The base is the rear half of the insulating case of a 240 V, 100 A three-pole breaker (50,000 a year) on an earthed plate; it keeps arcs and live metal apart in poles at 34.9 mm pitch, near heaters at 110 °C. In mm from the load end and the plate, it meets a 166 x 104.8 cover at height 50, takes four No. 10 or M4 mounting screws on 34.9 x 124, and seats 18.8 wide lugs, centred 14.5 from each end, on straps at height 14.5, plus heater feet at 9, a mechanism frame at 7.6 and arc chutes 25.2 wide from 116.7 to 135.8. It also carries a crossbar with 10.8 journals at (72, 17.5) and a trip bar with 5 journals at (54.5, 35.5), both 18.4 either side of the middle, and is made without side cores.

Arcs and 110 °C heaters call for a thermoset, so the base is compression moulded in BMC, which does not melt.

- **Straight parting.** With no side cores, the lug pockets open to the back and the end, and the inner spaces open at the seam. Side faces have 0.6° of draft.
- **Walls.** Side walls are 3.5 mm thick; pole walls are about 3.2 mm below their rebate and thicken downward. A rebate along the top of the long walls takes lips of the cover against gas. Grooves in the wall ends lengthen the surface path between lugs.
- **Bearings.** The crossbar turns in round-bottomed notches of 11.05 mm. The trip bar's notches have a flat floor, which its journals cannot climb.
- **Back.** It is relieved by 1 mm between pads, so that it sits flat. Screws for straps, heaters and frame enter from here in recesses deep enough for resin over their live heads.

CAD program (CadQuery, mm):

```python
"""Base."""

from math import radians, sin
import cadquery as cq

LENGTH, WIDTH, PITCH = 166, 104.8, 34.9
POLES, WALLS = (-PITCH, 0, PITCH), (-PITCH / 2, PITCH / 2)
BACK = 1
SEAM = 50
DRAFT = 0.6
END_STEP, END_INSET = 7.8, 1
POCKET_L, POCKET_W, MOUTH_L, MOUTH_W, MOUTH_H, BRIDGE = 26.5, 20.2, 9.3, 25.4, 46.3, 4
GROOVE_W, GROOVE_PITCH, GROOVE_D, GROOVE_H, WALL_CHAMFER = 2.1, 3.6, 4.2, 44, 5
PAD_L, PAD_W, FOOT_X, FOOT_Y = 35.5, 9.5, (42.5, 61), 32
LABEL_X, LABEL_H = (76, 102), 15.5
MOUNT_X = 21
MOUNT_D = 5.3
MOUNT_BACK_D = 7
COVER_SCREW_X = 11
STRIP_X = 80.5
STRIP_L = 37
STRIP_W = 11.5
STRIP_SEAT = 2
SEAL_D, BIG_SEAL_D, SEAL_T, SPARE_SEAL_Y = 7.2, 9.5, 1.5, 45
LOAD_SCREW_X, LOAD_SCREW_Y, HEATER_SCREW_X, LINE_SCREW_X = 34, 8.5, 50, 121.5
FLOOR = 4.5
TRIP_FLOOR = 9
FRAME_SEAT = 7.6
STRAP_SCREW_SEAT, HEATER_SCREW_SEAT, FRAME_SCREW_SEAT = 7.4, 6, 5.2
STRAP_BOSS = 2
CELL_X, MIDDLE_W, POLE_WALL, SIDE_WALL, BAY_X, BAY_W = (29, 115.6), 33.7, 3.1, 3.5, (116.5, 136), 26.6
LAP_X, LAP_W, LAP_H, LAP_PROUD = (29, 138.7), 1.9, 3, 0.4
VENT_Y = 26
VENT_END = 158
STRAP_Y = 14.5
EAR_X = (29.5, 38.5)
JOURNAL_D = 10.8
CROSSBAR = (72, 17.5)
TRIP_PIVOT = (54.5, 35.5)
FRAME_SCREW_X = 82
FRAME_SCREW_Z = 6.8
HEATER_TOES = (37.3, 55)
TRIP_JOURNAL_D = 5


def both_ends(x, ys):
    return [(end, y) for end in (x, LENGTH - x) for y in ys]


MOUNTS = both_ends(MOUNT_X, WALLS)
COVER_SCREWS = both_ends(COVER_SCREW_X, WALLS)
STRAP_SCREWS = [(LINE_SCREW_X, y) for y in POLES] + [(LOAD_SCREW_X, y + side * LOAD_SCREW_Y) for y in POLES for side in (-1, 1)]
HEATER_SCREWS, SPARE_SEALS = [(HEATER_SCREW_X, y) for y in POLES], [(HEATER_SCREW_X, side * SPARE_SEAL_Y) for side in (-1, 1)]
FRAME_SCREWS = [(FRAME_SCREW_X, side * FRAME_SCREW_Z) for side in (-1, 1)]
BEARING_Y = (MIDDLE_W + POLE_WALL) / 2


def drafted(xs, y, width, z0, z1, r=0):
    """Extrude a rectangle from height z0 to z1, narrowing by the draft."""
    length = abs(xs[1] - xs[0])
    plan = cq.Workplane(cq.Plane((sum(xs) / 2, y, z0), (1, 0, 0), (0, 0, z1 - z0)))
    if r:
        plan = plan.placeSketch(cq.Sketch().rect(length, width).vertices().fillet(r))
    else:
        plan = plan.rect(length, width)
    return plan.extrude(abs(z1 - z0), taper=DRAFT)


def bore(points, d, z0, z1):
    return cq.Workplane(origin=(0, 0, min(z0, z1))).pushPoints(points).circle(d / 2).extrude(abs(z1 - z0))


def cones(points, d0, d1, height):
    """Tapered pins standing on the back, d0 wide there and d1 at the top."""
    cone = cq.Solid.makeCone(d0 / 2, d1 / 2, height)
    return cq.Workplane().pushPoints(points).eachpoint(lambda loc: cone.moved(loc))


def cells():
    """Middle and width of the three pole compartments."""
    outer = (WIDTH - MIDDLE_W) / 2 - POLE_WALL - SIDE_WALL
    return [(0, MIDDLE_W), *[(side * ((WIDTH - outer) / 2 - SIDE_WALL), outer) for side in (-1, 1)]]


NOTCHES = [(CROSSBAR, JOURNAL_D + 0.25), (TRIP_PIVOT, TRIP_JOURNAL_D + 0.2)]
LAPS = [(y + side * ((width + LAP_W) / 2 - LAP_PROUD), side) for y, width in cells()[1:] for side in (-1, 1)]  # the cover laps the four long walls


def notch_top(axis, d):
    return d + 2 * (SEAM - axis[1]) * sin(radians(DRAFT))


def base_hollow():
    hollow = cq.Workplane()
    for y, width in cells():
        hollow = hollow.union(drafted(CELL_X, y, width, SEAM, FLOOR, r=1.5))
    for y in POLES:
        hollow = (
            hollow
            .union(drafted((CELL_X[1] - 3, LENGTH - POCKET_L - 0.2), y, BAY_W, SEAM, FLOOR))
            .union(drafted((POCKET_L - 1.5, LENGTH - POCKET_L + 1.5), y, POCKET_W + 1, SEAM, STRAP_Y))
            .union(drafted((BAY_X[1], VENT_END), y, MOUTH_W, SEAM, VENT_Y))  # vent ducts on both sides of the line lug, out to the end
            .cut(drafted((BAY_X[0] - 1, BAY_X[1] + 1), y, 12, FLOOR, STRAP_Y))  # line strap's seat
        )
    for xs in ((BAY_X[0] - 3.5, BAY_X[0]), (BAY_X[1], LENGTH - POCKET_L + 1), (POCKET_L, EAR_X[1])):  # chutes' walls, load straps' seats
        hollow = hollow.cut(drafted(xs, 0, WIDTH, FLOOR, STRAP_Y))
    hollow = hollow.cut(drafted((POCKET_L, HEATER_TOES[1] + 2), 0, WIDTH, FLOOR, TRIP_FLOOR))
    hollow = hollow.cut(drafted((HEATER_TOES[1], 104), 0, 2 * BEARING_Y, FLOOR, FRAME_SEAT))
    for (x, h), d in NOTCHES:  # the crossbar's bearings are round; the trip bar's have a flat floor, which it cannot climb
        top = notch_top((x, h), d)
        floor = h if (x, h) == CROSSBAR else h - d / 2 + 0.05
        hollow = hollow.union(drafted((x - top / 2, x + top / 2), 0, 2 * BEARING_Y + 7, SEAM, floor))
    hollow = hollow.union(
        cq.Workplane("XZ", origin=(CROSSBAR[0], 0, CROSSBAR[1])).circle(NOTCHES[0][1] / 2).extrude(BEARING_Y + 3, both=True)
    )
    for y, side in LAPS:
        hollow = hollow.union(drafted((LAP_X[0] - 0.3, LAP_X[1] + 0.3), y - side * 0.7, LAP_W + 1.6, SEAM, SEAM - LAP_H - 0.3))
    hollow = hollow.union(bore(COVER_SCREWS, 3, SEAM, SEAM - 13))
    return hollow.union(bore(STRAP_SCREWS[:3], 7.3, STRAP_Y, STRAP_Y - STRAP_BOSS - 0.2))  # room for the line straps' collars


base = drafted((0, LENGTH), 0, WIDTH - 2 * END_INSET, SEAM, 0, r=1)
base = base.union(drafted((END_STEP, LENGTH - END_STEP), 0, WIDTH, SEAM, 0))

# the back is relieved between its pads
pads = (
    cq.Workplane()
    .pushPoints(both_ends(0, (*WALLS, -WIDTH / 2, WIDTH / 2)))
    .rect(2 * PAD_L, PAD_W)
    .extrude(BACK)
    .edges("|Z")
    .fillet(2)
)
feet = (
    cq.Workplane()
    .pushPoints([(sum(FOOT_X) / 2, side * WIDTH / 2) for side in (-1, 1)])
    .rect(FOOT_X[1] - FOOT_X[0], WIDTH - 2 * FOOT_Y)
    .extrude(BACK)
    .edges("|Z")
    .fillet(2)
)
relief = cq.Workplane(origin=(LENGTH / 2, 0, 0)).rect(LENGTH - 2 * POCKET_L + 2, WIDTH).extrude(BACK)
base = base.cut(relief.cut(pads).cut(feet))

for end, inward in ((0, 1), (LENGTH, -1)):  # lug pockets, open to the end and the back
    for y in POLES:
        base = base.cut(drafted((end - inward, end + inward * MOUTH_L), y, MOUTH_W, 0, MOUTH_H))
        base = base.cut(drafted((end + inward * BRIDGE, end + inward * POCKET_L), y, POCKET_W, 0, SEAM))
    for y in [wall + side * GROOVE_PITCH / 2 for wall in WALLS for side in (-1, 1)]:  # creepage grooves
        base = base.cut(drafted((end - inward, end + inward * GROOVE_D), y, GROOVE_W, 0, GROOVE_H))
base = base.cut(
    cq.Workplane("XZ").pushPoints(both_ends(0, [0])).polygon(4, 2 * WALL_CHAMFER).extrude(PITCH, both=True)
)
base = base.cut(drafted(LABEL_X, -WIDTH / 2, 1.6, 0, LABEL_H))
base = base.cut(base_hollow())
base = base.cut(cones(MOUNTS, MOUNT_BACK_D, MOUNT_D, SEAM))
base = base.cut(drafted((STRIP_X - STRIP_W / 2 - 1.2, STRIP_X + STRIP_W / 2 + 1.2), 0, STRIP_L + 4, 0, STRIP_SEAT, r=1.5))
base = base.cut(bore(SPARE_SEALS, SEAL_D, 0, BACK + SEAL_T))
for points, d, hole, seat, top in ((STRAP_SCREWS, SEAL_D, 4.5, STRAP_SCREW_SEAT, STRAP_Y), (HEATER_SCREWS, BIG_SEAL_D, 4.5, HEATER_SCREW_SEAT, TRIP_FLOOR),
                                   (FRAME_SCREWS, SEAL_D, 3.4, FRAME_SCREW_SEAT, FRAME_SEAT)):
    for size, z in ((d, seat), (hole, top)):
        base = base.cut(cones(points, size + 2 * z * sin(radians(DRAFT)), size, z))

result = base
```
